- The common hinge axle of two flaps in a drone's wing. It must come out again for repair, from the tip end with the wing tip removed.
- Datum: the axle's inner end, with distances along it.
- Fixed supports: ribs at 3, 683 and 874 with holes of 3.2, and a lug at 343 with a hole of 3.1.
- Flaps: they turn on polymer bushes with a bore of 3.06, at both ends of the spans 13 to 341 and 345 to 673.
- A collar with a set screw holds the axle at 688.
- The wing ends at 876. Beyond it the removable tip has a clearance hole 5 across and 12 deep.
- Load: up to 45 N at the innermost bush. The flaps swing 20 degrees each way.
- Rain and condensation.
- 80 a year.

Stainless steel rod suits a wet hinge that must still slide out after years. The bushes and holes call for 3 mm, which drawn rod already has with a good surface, so the pin is only cut and chamfered.

The worst bending is at the innermost bush, some 12 mm from its rib. 45 N there gives about 0.54 N m on a section of 2.65 mm³, or 204 MPa. That is close to what soft 304 bears, so the rod should be bought cold drawn.

At 884 mm the pin passes every support and stands 8 mm out of the wing's end, enough for pliers to grip. That end sits in the tip's clearance hole when the wing is closed. Both ends have a 0.8 mm chamfer, because the pin must find four bushes, four holes and the collar in turn. It has no head or groove, so nothing catches on the way out.

The model, in FreeCAD:

```python
"""Aileron pin."""

import FreeCAD as App
import Part
from FreeCAD import Vector

SEAM = 0.6  # between two modules
TIP_JOINT = 3298
AILERON_SPLIT = 2765
AILERON_LENGTH = 328
SURFACE_GAP = 2
HINGE_D = 3
PIN_LEAD_IN = 0.8
PIN_GRIP = 8


def turned(profile):
    """A piece turned about z from points (diameter, z)."""
    points = [Vector(d / 2, 0, z) for d, z in profile]
    face = Part.Face(Part.makePolygon(points + points[:1]))
    return face.revolve(Vector(0, 0, 0), Vector(0, 0, 1), 360)


TIP_FACE = TIP_JOINT + SEAM / 2
COVE = SURFACE_GAP + AILERON_LENGTH + 1.8  # half length of the ailerons' bay
AILERON_PIN_START = -COVE - 11
AILERON_PIN = round(TIP_FACE + PIN_GRIP - AILERON_SPLIT - AILERON_PIN_START)
length = AILERON_PIN

result = turned([(0, 0), (HINGE_D - 2 * PIN_LEAD_IN, 0), (HINGE_D, PIN_LEAD_IN), (HINGE_D, length - PIN_LEAD_IN), (HINGE_D - 2 * PIN_LEAD_IN, length), (0, length)])
Part.show(result)
```
